The measuring capillary of our fuel viscosity sensor needs something to fix it to the pump, leak-free and replaceable. Datum is the pump's front face.

The tube is stainless, 3.5 mm outside, 1.5 bore and 110 long. It stands square to the face and must end less than 116 mm from it. The front plate is tapped M10 x 1 right through, but a channel that delivers the fuel crosses the thread from 9.5 mm down and must stay open. Round the thread a recess 12 mm in diameter and 0.75 deep holds an O-ring 10 x 1.

A sleeve is fitted over everything later. Its bore is 18 mm for the first 14 mm from the face, and fuel must pass along it. The holder's own passage must add next to nothing to the tube's resistance. The joint sees 43 bar at worst, and 180 °C. 400 a year.

A screwed stud with a brazed-in tube answers both demands: the braze seals the tube, and the pair unscrews as one. It is turned from 14 mm hexagon bar in stainless 316, like the tube a steel that silver brazes well.

The hexagon is 12 mm high. Its flats cover the 12 mm O-ring, and its corners, 16.2 mm across, leave fuel a way past in the 18 mm sleeve. The thread ends at 8 mm, 1.5 mm short of the channel. A relief 8.5 mm in diameter and 2 long lets the hexagon seat fully.

The socket for the tube is 3.6 mm in diameter and 10 deep, a lap of ten tube walls with 0.05 mm of braze gap all round. The tube then ends 112 mm from the face.

A 2.5 mm passage leads the fuel in. Over its 10 mm it adds only about 1 % of the capillary's resistance, since that falls with the fourth power of the bore.

The model, in OpenSCAD:

```openscad
// Capillary holder.

$fn = 96;

CAPILLARY_D = 3.5;
// stud end M10 x 1, as long as in ISO 9974
HOLDER_AF = 14;
HOLDER_T = 12;
HOLDER_THREAD_L = 8;
HOLDER_SOCKET = 10;
THREAD_D = 10;
UNDERCUT_D = 8.5;
UNDERCUT_L = 2;
BORE_D = 2.5;
EDGE = 0.8;
eps = 0.01;

corner = HOLDER_AF / cos(30);

// Hexagon head, its corners turned off at both ends
r_end = corner / 2 - EDGE;
over = EDGE + 0.2;  // the turned contour runs out past the corners

module contour() {
    rotate_extrude()
        polygon([
            [0, -HOLDER_T],
            [r_end, -HOLDER_T],
            [r_end + over, -HOLDER_T + over],
            [r_end + over, -over],
            [r_end, 0],
            [0, 0],
        ]);
}

module head() {
    intersection() {
        translate([0, 0, -HOLDER_T])
            cylinder(d = corner, h = HOLDER_T, $fn = 6);
        contour();
    }
}

// Stud end with its undercut
module undercut() {
    translate([0, 0, -eps])
        cylinder(d = UNDERCUT_D, h = UNDERCUT_L + 2 * eps);
}

module stud() {
    rotate_extrude()
        polygon([
            [0, UNDERCUT_L],
            [THREAD_D / 2, UNDERCUT_L],
            [THREAD_D / 2, HOLDER_THREAD_L - EDGE],
            [THREAD_D / 2 - EDGE, HOLDER_THREAD_L],
            [0, HOLDER_THREAD_L],
        ]);
}

// Flat-bottomed socket for the capillary, and the bore through the stud
module socket() {
    translate([0, 0, -HOLDER_T - eps])
        cylinder(d = CAPILLARY_D + 0.1, h = HOLDER_SOCKET + eps);
}

module bore() {
    translate([0, 0, -HOLDER_T - eps])
        cylinder(d = BORE_D, h = HOLDER_T + HOLDER_THREAD_L + 2 * eps);
}

difference() {
    union() {
        head();
        undercut();
        stud();
    }
    socket();
    bore();
}
```
